- Closes the outboard side of the swinging gearcase at a robot vacuum's right wheel, keeping grease in and dust out. 100,000 a year.
- Datum: pivot axis (mm rearward, up); depth counts outboard from the case's rim.
- Shafts: first gear (7.1, 8.4), second (17.7, 11.3), third (31.5, 11.0), axle (46.5, 2.0).
- Largest radius beyond the rim, and depth reached: 3.7 to 1.5; 8.4 to 4.3; 10.6 to 4.2; 13.8 to 1.8.
- The gears' 2 mm pins end at depth 6.9. The case grips the second and third; the first lies in a slot there.
- The 6 mm axle ends at 6.3, in a 9 mm bush from 1.9 to 5.9.
- Case lands: (31.5, -9.5), (61, -8), (45.5, 21.5), (-4, 16).
- Case opening: radius 12.4 round the pivot and 9, 9, 11.3 and 14.5 round the shafts, drawn in below to 6.6 from (19.5, -10.5). Its rim is at least 1.6 wide, except near (36.5, -10.9), where it narrows to 1.05.
- The wheel housing's upper stop meets the ear at (45.5, 21.5), 3 mm above its centre, from depth -1 to 2.
- A chassis lug at the pivot, depth 7.4, takes side thrust. Behind it 9 mm is free, ahead of it 3.
- Axle bush and third pin: up to 30 N each. The motor's pinion, at the pivot, must not creep past depth -1.

Two mouldings must agree on four shafts, and they never match exactly. So only the third gear's pin and the axle are located by both halves. The first pin is pressed into the lid and floats in the case. The second is gripped by the case and lies here in a slot of 2.04 × 2.4 mm that points at the third pin, so it guides the gear but gives way lengthwise.

Glass-filled nylon keeps the centres under 30 N and resists grease. It is moulded with walls of about 1.5 mm that follow the gears about 0.6 mm off their tips. A body whose outline also took in the screws at (31.5, -9.5), (61, -8) and (45.5, 21.5) would be solid beside them and 4 to 4.8 mm thick, so it would shrink unevenly and form voids. Outboard of the 1.6 mm flange, therefore, the body keeps to the 1.5 mm gear wall, with a round 5.7 mm boss at each of these screws.

Outer bosses deepen the pin holes yet leave them closed, and the bush's seat is closed over the axle's end, so no grease leaks there. Screws go through at the four lands. A 4.2 mm boss at the pivot stops 0.3 mm short of the chassis lug. Inside, another keeps the motor's pinion on its shaft.

CAD program (CadQuery, mm):

```python
"""Right arm lid. The first and third gears' pins are pressed into it; the second gear's is pressed into the arm, and lies in a slot here.
x is rearward and y up from the pivot; z runs outboard, with the case's rim at ARM_SPLIT, so z is depth plus 5.7."""

import cadquery as cq
from math import acos, atan2, cos, degrees, dist, radians, sin


def polar(length, angle, start=(0, 0)):
    return start[0] + length * cos(radians(angle)), start[1] + length * sin(radians(angle))


def bearing(start, end):
    return degrees(atan2(end[1] - start[1], end[0] - start[0]))


DRAFT = 1
CASE_WALL = 1.6
LEAD_IN = 0.3  # at the mouth of each press fit
BOSS = 6.2
SMALL_CLEAR = 2.5
WHEEL_Y = 3
WHEEL_D = 60
COVER_SCREWS = [(94, -61), (95, -19.5), (139, -41)]
PIVOT_Y = -43.5
PIVOT_Z = 28
ARM_X, ARM_PLATE, ARM_SPLIT, ARM_W = 122.8, 1.5, 5.7, 12.1
SLEEVE_D = 27.6
AXLE_D = 6
BUSH_D = 9
BUSH_L = 4
PIN_D, PIN_L, PIN_FLOOR = 2, 12, 0.6  # ISO 2338, shut in between two blind holes
PIN_SLOT = (2.04, 2.4)  # width and length
PINION = 12
WHEEL_STAGES = [(0.5, 32), (0.5, 32), (0.6, 34), (0.7, 38)]  # module and wheel's teeth: 63.8 to 1
FACE = 2.3
GEAR_GAP = 0.5
END_PLAY = 0.3
PLANES = [ARM_PLATE + GEAR_GAP + k * (FACE + GEAR_GAP) for k in range(3)]


def tight(d):
    """The hole into which that diameter is pressed."""
    return d - min(0.01 * d, 0.08)


def centres(stage):
    return stage[0] * (PINION + stage[1]) / 2


def elbow(start, first, end, second):
    """The point at these two distances from start and end, left of the line between them."""
    span = dist(start, end)
    return polar(first, bearing(start, end) + degrees(acos((first**2 + span**2 - second**2) / (2 * first * span))), start)


AXLE = (WHEEL_Y - PIVOT_Y, WHEEL_D / 2 - PIVOT_Z)
FIRST_ANGLE, SECOND_ANGLE = 50, 15
FIRST = polar(centres(WHEEL_STAGES[0]), FIRST_ANGLE)
SECOND = polar(centres(WHEEL_STAGES[1]), SECOND_ANGLE, FIRST)
THIRD = elbow(SECOND, centres(WHEEL_STAGES[2]), AXLE, centres(WHEEL_STAGES[3]))
ARM_SHAFTS = [(0, 0), FIRST, SECOND, THIRD, AXLE]
ARM_SCREWS, HORN_SCREW, ARM_EAR = [(31.5, -9.5), (61, -8), (45.5, 21.5)], (-4, 16), 3


def discs(d, points, start, end, angle=0):
    """Round posts from start to end, narrowing by the draft angle."""
    return cq.Workplane(origin=(0, 0, start)).pushPoints(points).circle(d / 2).extrude(end - start, taper=angle)


def wrap(*circles, start, inset=0):
    """An outline at height start that runs anticlockwise round the circles (x, y, r), as a belt would; a negative r is a hollow."""
    rings = [(x, y, r - inset) for x, y, r in circles]
    pairs = list(zip(rings, rings[1:] + rings[:1]))
    normals = [bearing(a, b) - degrees(acos((a[2] - b[2]) / dist(a[:2], b[:2]))) for a, b in pairs]
    outline = cq.Workplane(origin=(0, 0, start)).moveTo(*polar(rings[0][2], normals[-1], rings[0]))
    for k, (ring, after) in enumerate(pairs):
        begin, end = normals[k - 1], normals[k]
        turn = (end - begin) % 360 if ring[2] > 0 else -((begin - end) % 360)
        outline = outline.threePointArc(polar(ring[2], begin + turn / 2, ring), polar(ring[2], end, ring))
        outline = outline.lineTo(*polar(after[2], end, after))
    return outline.close()


def press_hole(d, at, mouth, bottom):
    """A hole into which a part of that diameter is pressed, with a lead-in."""
    r = tight(d) / 2
    return (
        cq.Workplane("XZ", origin=(*at, 0))
        .polyline([(0, mouth), (r + LEAD_IN, mouth), (r, mouth + LEAD_IN), (r, bottom), (0, bottom)])
        .close()
        .revolve(360, (0, 0), (0, 1))
    )


ROOMS = [SLEEVE_D / 2 + 0.2 - CASE_WALL, 9, 9, 11.3, 14.5]  # radius of the room round each shaft of the gear arm
ARM_RINGS = [(*shaft, r + CASE_WALL) for shaft, r in zip(ARM_SHAFTS, ROOMS)]
ARM_EARS = [(*p, ARM_EAR) for p in ARM_SCREWS]
ARM_WAIST = (19.5, -10.5, -5)  # clears the wheel cover as the arm drops
ARM_NOOK = (*elbow(AXLE, ARM_RINGS[4][2] + 2.6, ARM_SCREWS[0], ARM_EAR + 2.6), -2.5)  # sets the lower screw's boss off from the case


def pin_slot(shaft, mouth, bottom):
    """A slot with a lead-in. It points at the third gear's pin, which locates the lid on the arm, and takes up the scatter of both mouldings."""
    (width, length), way = PIN_SLOT, bearing(shaft, THIRD)
    plane = cq.Workplane(origin=(*shaft, mouth))
    slot = plane.slot2D(length, width, way).extrude(bottom - mouth)
    lead_in = (
        cq.Workplane(origin=(*shaft, mouth))
        .slot2D(length + 2 * LEAD_IN, width + 2 * LEAD_IN, way)
        .extrude(LEAD_IN, taper=45)
    )
    return slot.union(lead_in)


pivot, _, second, third, axle = ARM_RINGS
first, waist, roof = (*FIRST, 6), (19, -7, -5), ARM_W - CASE_WALL
room = (first, waist, axle, third, second)

lid = wrap(
    pivot, ARM_WAIST, ARM_EARS[0], ARM_NOOK, axle, ARM_EARS[1], axle, ARM_EARS[2], third, (*HORN_SCREW, ARM_EAR),
    start=ARM_SPLIT,
).extrude(CASE_WALL)

# an even wall round the gears, and a boss at each screw
lid = lid.union(wrap(*room, start=ARM_SPLIT + 1, inset=0.15).extrude(ARM_W - ARM_SPLIT - 1, taper=DRAFT))
lid = lid.union(discs(2 * ARM_EAR - 0.3, ARM_SCREWS, ARM_SPLIT + 1, ARM_W, DRAFT))
lid = lid.cut(wrap(*room, start=ARM_SPLIT, inset=CASE_WALL).extrude(roof - ARM_SPLIT, taper=DRAFT))

lid = lid.union(discs(4.2, [(0, 0)], ARM_SPLIT, PLANES[0] + FACE + 0.4))  # keeps the motor's pinion on its shaft
lid = lid.union(discs(4.6, [FIRST, SECOND, THIRD], ARM_W, ARM_W + 1.4))
for shaft, top in zip(ARM_SHAFTS[1:4], (PLANES[1] + FACE + 0.1, PLANES[2] + FACE + 0.1, PLANES[2] + FACE)):
    mouth, bottom = top + END_PLAY / 2, PIN_FLOOR + PIN_L + 0.2
    lid = lid.union(discs(4.2, [shaft], roof, mouth))
    if shaft == SECOND:
        lid = lid.cut(pin_slot(shaft, mouth, bottom))
    else:
        lid = lid.cut(press_hole(PIN_D, shaft, mouth, bottom))

lid = lid.union(discs(BUSH_D + 3, [AXLE], roof, PLANES[2] + 0.1))
lid = lid.union(discs(BUSH_D + 3, [AXLE], ARM_W, ARM_W + 1.6))
lid = lid.cut(press_hole(BUSH_D, AXLE, PLANES[2] + 0.1, PLANES[2] + BUSH_L))
lid = lid.cut(discs(AXLE_D + 0.6, [AXLE], PLANES[2], ARM_W + 0.3))

lid = lid.union(discs(4.2, [(0, 0)], ARM_SPLIT + 1, COVER_SCREWS[2][0] - BOSS / 2 - 0.3 - ARM_X, DRAFT))  # bears on the chassis' lug
lid = lid.cut(discs(SMALL_CLEAR, ARM_SCREWS + [HORN_SCREW], ARM_SPLIT, ARM_W))

result = lid
```
